- Forms the pivot between the two legs of a spring divider. Each leg rocks up to 21° on it.
- Neighbours, from the pivot axis: two ground, hardened legs, each 3 mm thick, side by side in one plane. Each has a 7 mm diameter seat that wraps 117°.
- A spring presses the seats together from both sides with 30 to 79 N. With the adjuster jammed shut, the total reaches about 370 N, and each leg is twisted about its length with 2,500 N mm.
- It must hold both legs in plane: a point 150 mm away may move no more than about 0.6 mm to either side.
- The spring's ends pass 7.7 mm from the axis, on both sides of the legs.
- No fastener can reach it once the tool is assembled.
- Filings, oil and some damp; 20,000 a year.

The seats already trap this piece, so it needs no pin or thread, only a waist and two flanges. It is turned from C45 bar and hardened to 50 HRC, because hardened legs rock on it under load. The groove is then ground, and the piece polished and oiled. Plating would upset the fit.

The grinding wheel leaves a small radius in the groove's inner corners. It is drawn as 0.2 mm, the most allowed. Seats with square edges, with only 0.015 mm to spare on each side, would ride on that radius instead of the waist, for it stands 0.12 mm proud of the waist there. The legs' designer is therefore asked to give the seats' edges a 0.3 mm chamfer, which clears it.

The waist is 6.97 mm, 0.03 mm under the seats, so the legs rock freely while the spring takes up the play. The groove is 3.03 mm wide for 3 mm legs. Each leg touches the flanges over about 9 mm, so its point can move 0.03 / 9 × 150 = 0.5 mm each way.

The flanges are 10.8 mm across and 1.5 mm thick. Once the seats are chamfered, they cover 1.6 mm of leg face around the waist and stay 2.3 mm inside the path of the spring's ends. They also take the legs' twist when the adjuster is jammed, which is to be tested. Their outer edges are chamfered 0.3 mm.

The part in CadQuery (millimetres):

```python
"""Spool."""

import cadquery as cq

EDGE = 0.3  # broken edges
LEG_T = 3  # ground on both faces
SEAT_D = 7
FLANGE_D, FLANGE_T = 10.8, 1.5
WAIST_D, GROOVE_W = SEAT_D - 0.03, LEG_T + 0.03  # hardened and ground
CORNER_R = 0.2  # the most that the wheel may leave; the seats' 0.3 chamfer clears it
SPOOL_L = GROOVE_W + 2 * FLANGE_T

groove = (
    cq.Workplane("XY")
    .circle(FLANGE_D)
    .circle(WAIST_D / 2)
    .extrude(GROOVE_W / 2, both=True)
)

spool = (
    cq.Workplane("XY")
    .cylinder(SPOOL_L, FLANGE_D / 2)
    .edges("%CIRCLE")
    .chamfer(EDGE)
    .cut(groove)
    .edges(cq.selectors.RadiusNthSelector(0))  # both ends of the waist
    .fillet(CORNER_R)
)

result = spool
```
